A reflective sensor counts the turns of a small motor, and this part gives it something to see: two pulses a turn, with dark and light equally long.

It sits on the hub of a worm. Counted from the motor's front face, that hub runs from 2.1 to 5.4 mm, is 4.2 mm across and has a flat 0.3 mm deep. At 5.4 mm the worm's thread begins, 6.5 mm across. The motor's fixed bearing boss, 6.2 mm across, reaches out to 1.6 mm. The sensor's face lies parallel to the shaft, 7.3 mm from its axis, and looks at the stretch from 2.1 to 4.8 mm. It wants its target less than 1 mm away.

Speed is up to 10,080 rpm, with greased gears next to it. Nothing may need adjusting. We build 20,000 a year.

The sensor looks at a stretch that starts close to the motor, where the bearing boss is in the way. So the part is a cup, open toward the motor: its 1.2 mm wall reaches over the boss, and a web at the other end carries it on the worm's hub.

At 13 mm across it leaves 7.3 − 6.5 = 0.8 mm to the sensor. It is 4.8 mm long, from 0.6 to 5.4 mm, and covers the whole stretch.

I mould it in white ABS, which gives the light fields. Two fields of 90° are sunk by 0.2 mm and painted matt black through a mask. With two white quarters between them they make two equal pulses.

The bore is 4.3 mm, which leaves 0.1 mm for glue, and its flat matches the hub's. The inner hub starts 1.8 mm inside the open end, so it stays 0.8 mm clear of the motor's boss.

The model, in CadQuery:

```python
"""Marker drum. The shaft's axis is z, which points away from the motor; z = 0 is the open end, 0.6 mm out from the motor's front face."""

import math
import cadquery as cq

DRAFT = 0.8
LEAD_IN, ROOT_R = 0.3, 0.5
WORM_FROM = 2.1
WORM_HUB_D = 4.2
WORM_FLAT, GLUE_PLAY = 0.3, 0.1  # the marker drum slips on the hub up to the thread, is keyed by the flat and glued
MARKER_D, MARKER_FROM, MARKER_L, MARKER_WALL, MARKER_HUB_D = 13, 0.6, 4.8, 1.2, 6.6
MARKER_FIELDS, MARKER_FIELD_DEPTH = 2, 0.2  # the code that the sensor counts: these fields are painted matt black, the lands stay white


def polar(r, angle):
    return r * math.cos(angle), r * math.sin(angle)


hub_from = WORM_FROM + LEAD_IN - MARKER_FROM
spread = math.pi / MARKER_FIELDS / 2
land_r = MARKER_D / 2
field_r = land_r - MARKER_FIELD_DEPTH

outline = cq.Workplane("XY").moveTo(*polar(field_r, -spread))
for i in range(MARKER_FIELDS):
    middle = 4 * spread * i
    outline = (
        outline.threePointArc(polar(field_r, middle), polar(field_r, middle + spread))
        .lineTo(*polar(land_r, middle + spread))
        .threePointArc(polar(land_r, middle + 2 * spread), polar(land_r, middle + 3 * spread))
        .lineTo(*polar(field_r, middle + 3 * spread))
    )
drum = outline.close().extrude(MARKER_L, taper=DRAFT)

cavity = (
    cq.Workplane("XY")
    .circle(MARKER_D / 2 - MARKER_WALL)
    .extrude(MARKER_L - MARKER_WALL, taper=DRAFT)
)
hub = (
    cq.Workplane("YX", origin=(0, 0, MARKER_L - MARKER_WALL))
    .circle(MARKER_HUB_D / 2)
    .extrude(MARKER_L - MARKER_WALL - hub_from, taper=DRAFT)
)
bore_d = WORM_HUB_D + GLUE_PLAY
drum = (
    drum.cut(cavity)
    .union(hub)
    .edges(">>Z[-2]")
    .fillet(ROOT_R)
    .faces(">Z")
    .workplane(origin=(0, 0, MARKER_L))
    .cskHole(bore_d, bore_d + 2 * LEAD_IN, 90)
)

# the bore's flat
flat_x = bore_d / 2 - WORM_FLAT
flat_r = WORM_HUB_D / 2 + LEAD_IN
flat_y = math.sqrt(flat_r**2 - flat_x**2)
flat = (
    cq.Workplane("XY", origin=(0, 0, hub_from))
    .moveTo(flat_x, -flat_y)
    .threePointArc((flat_r, 0), (flat_x, flat_y))
    .close()
    .extrude(MARKER_L - LEAD_IN - hub_from)
)

result = drum.union(flat)
```
